The worker steers the arm by a long handle that must come off for transport. Its inner end is a steel block, held between two plates on the forearm's post. Design the plate.

From the swivel axis, x forward and z down from the swivel's datum: the post is 50 mm square and starts at z = 276. Above it, from 236 to 276, sits a round cap of Ø96. The handle block is 28 mm deep, 49.6 mm wide and 114 mm high, with its middle at x = -66, z = 304. M10 screws enter its sides at z = 260 and 348. A hose elbow fills 22 mm in front of the block and points down.

A 100 N push at the grip, with the handle's own weight, makes about 90 N·m at the screws. Two plates per arm, 80 a year.

The block stands 27 mm behind the post to leave room for the hose elbow, so the plate has to bridge that gap and still reach the upper screw beside the round cap.

That gives a stepped outline. The lower part runs from x = -84 to 20, which lays it over most of the post's side for welding. Its top edge is 4 mm under the cap. Behind the cap a narrow upright rises to z = 244 and passes it with about 1 mm to spare.

Two Ø11 holes, 88 mm apart, take the M10 screws. The 90 N·m becomes about 1 kN at each height, shared by two plates, so 8 mm of S235 is ample.

The plates sit on the post's 50 mm faces, which leaves 0.4 mm for the block to slide in. Square tube may be 0.5 mm under size, which would take all of that, so the plates are welded with a 50 mm spacer clamped between them where the block will sit. They are laser cut with R8 corners and painted after welding. One shape serves both sides.

CAD program (build123d, mm):

```python
"""Handle cheek, drawn flat: x runs forward from the swivel axis, y runs up from the swivel's datum, so y is minus the brief's z."""

from build123d import *

CLEAR = {4: 4.5, 5: 5.5, 6: 6.6, 8: 9, 10: 11, 12: 13.5, 16: 17.5, 20: 22}
CHEEK_T, CHEEK_BOLT_X, CHEEK_BOLT_Z = 8, -66, (-260, -348)
CHEEK_OUTLINE = [(-84, -244), (-84, -345), (-70, -362), (20, -362), (20, -280), (-43, -280), (-45, -244)]

with BuildPart() as part:
    with BuildSketch() as plan:
        Polygon(*CHEEK_OUTLINE, align=None)
        fillet(plan.vertices(), 8)
    extrude(amount=CHEEK_T)
    with Locations([(CHEEK_BOLT_X, z) for z in CHEEK_BOLT_Z]):
        Hole(CLEAR[10] / 2)

result = part.part
```
